Each end of a quadcopter's equipment bay needs a cover that also ties the tops of four spacers together. Taking the body's centre as datum and y toward the end, two round spacers, 6 mm across, stand at x ±17.5, y 98 mm, and two hexagonal ones, 5.5 mm across flats, at x ±17.5, y 50 mm. Their tops are 30 and 30.5 mm above the bay's floor, and each has an M3 stud 8 mm long, for a 0.5 mm washer and a 4 mm locking nut that the thread must pass by 1 mm. At the hexagonal pair a removable battery deck, 46 mm wide, lies on the cover under the same nuts with a 1.5 mm lap that reaches y 65 mm; its deeper middle ends at y 44.3 mm. The bay needs 25 mm of clear height and a way out for an antenna lead. Fifty a year, light and for outdoor use.

At the hexagonal spacers the stud leaves 8 - 1 - 4 - 0.5 - 1.5 = 1 mm for this cover, too thin for the whole piece. So the cover is 3.5 mm thick, and the spacers' tops stand in sockets: 2.5 mm deep at the hexagonal pair and 2 mm at the round pair. The different depths take up the 0.5 mm step and leave 28 mm of bay. Round sockets with 0.2 mm of clearance a side accept a hexagon at any angle.

Two lugs, 11 mm wide, reach under the battery deck to the inner spacers. Between them the cover is cut away to y 63.8 mm, so the lap's end still rests on a 1.2 mm rim.

It is printed solid in ASA with its top on the bed, so sockets and pocket open upward. The pocket leaves a 1 mm skin, and full thickness at the spacers. A 10 mm hole passes the antenna lead.

CAD program (CadQuery, mm):

```python
"""Deck end, drawn top up, with x and y from the body's centre; z = 0 is its underside, 28 mm above the bay's floor."""

import math
import cadquery as cq

BODY_L, BODY_W, CORNER_R = 208, 46, 4
BOTTOM_T, GAP, MIDDLE_T, BAY, DECK_T = 2.5, 7, 3.5, 28, 3.5
FIELD_L = 130
POST_X, POST_Y, POST_D = 17.5, 98, 6
SPACER_Y = 50
BOLT_HOLE = 3.4  # clears M3
LEAD_IN = 0.3  # chamfer of the outer edge on the bed and of the sockets' mouths
FIT = 0.2  # clearance a side, where printed faces locate
PORT_D, PORT_Y = 10, 81  # for leads and an antenna
SKIN = 1
RIB = 1.2
BOSS_D = 9  # full thickness round the sockets of posts and hexagonal spacers
LUG_W = 11  # two lugs of each deck end reach under the deck to the hexagonal spacers
HEAD_H = 1.65
WASHER_T = 0.5
SPACER_AF = 5.5
SPACER_L = 30
BOTTOM_Z = HEAD_H + WASHER_T
ARM_Z = BOTTOM_Z + BOTTOM_T
MIDDLE_Z = ARM_Z + GAP
BAY_Z = MIDDLE_Z + MIDDLE_T
DECK_Z = BAY_Z + BAY
SPACER_Z = BAY_Z + WASHER_T  # the hexagonal spacers stand on washers on the bay's floor
LAP_Y = SPACER_Y - LUG_W / 2  # where the lugs end

POSTS = [(-POST_X, POST_Y), (POST_X, POST_Y)]
SPACERS = [(-POST_X, SPACER_Y), (POST_X, SPACER_Y)]


def slab(width, y_min, y_max, height, corner_r):
    """A plate on z = 0, with its two far corners rounded."""
    return (
        cq.Workplane("XY")
        .box(width, y_max - y_min, height, centered=(True, False, False))
        .edges("|Z and >Y")
        .fillet(corner_r)
        .translate((0, y_min, 0))
    )


def pins(places, diameter, height):
    """Round pins on z = 0 at these places."""
    return cq.Workplane("XY").pushPoints(places).circle(diameter / 2).extrude(height)


def pocket(y_min, depth):
    """The pocket under the plate. It leaves a rim, the corner posts' bosses and a collar round the port."""
    bosses = (
        cq.Workplane("XY")
        .pushPoints([(-BODY_W / 2, BODY_L / 2), (BODY_W / 2, BODY_L / 2)])
        .rect(BODY_W - 2 * POST_X + BOSS_D, BODY_L - 2 * POST_Y + BOSS_D)
        .extrude(depth)
        .edges("|Z")
        .fillet(BOSS_D / 2)
    )
    return (
        slab(BODY_W - 2 * RIB, y_min, BODY_L / 2 - RIB, depth, CORNER_R - RIB)
        .cut(slab(BODY_W - 2 * LUG_W + 2 * RIB, y_min, FIELD_L / 2, depth, CORNER_R + RIB))
        .cut(bosses)
        .cut(pins([(0, PORT_Y)], PORT_D + 2 * RIB, depth))
    )


spacer_corners = SPACER_AF / math.cos(math.radians(30))

end = (
    slab(BODY_W, LAP_Y, BODY_L / 2, DECK_T, CORNER_R)
    .cut(slab(BODY_W - 2 * LUG_W, LAP_Y, FIELD_L / 2 - RIB, DECK_T, CORNER_R))
    .faces(">Z")
    .edges()
    .chamfer(LEAD_IN)
)

# The posts' tops stand in round sockets, so that their studs pass the nuts' nylon rings
end = (
    end.cut(pins(POSTS, POST_D + 2 * FIT, BAY_Z + SPACER_L - DECK_Z))
    .cut(pins(SPACERS, spacer_corners + 2 * FIT, SPACER_Z + SPACER_L - DECK_Z))
    .faces("<Z")
    .edges("%CIRCLE")
    .filter(lambda edge: edge.IsClosed())
    .chamfer(LEAD_IN)
)

end = (
    end.cut(pins(POSTS + SPACERS, BOLT_HOLE, DECK_T))
    .cut(pins([(0, PORT_Y)], PORT_D, DECK_T))
    .cut(pocket(SPACER_Y + BOSS_D / 2, DECK_T - SKIN))
)

result = end
```
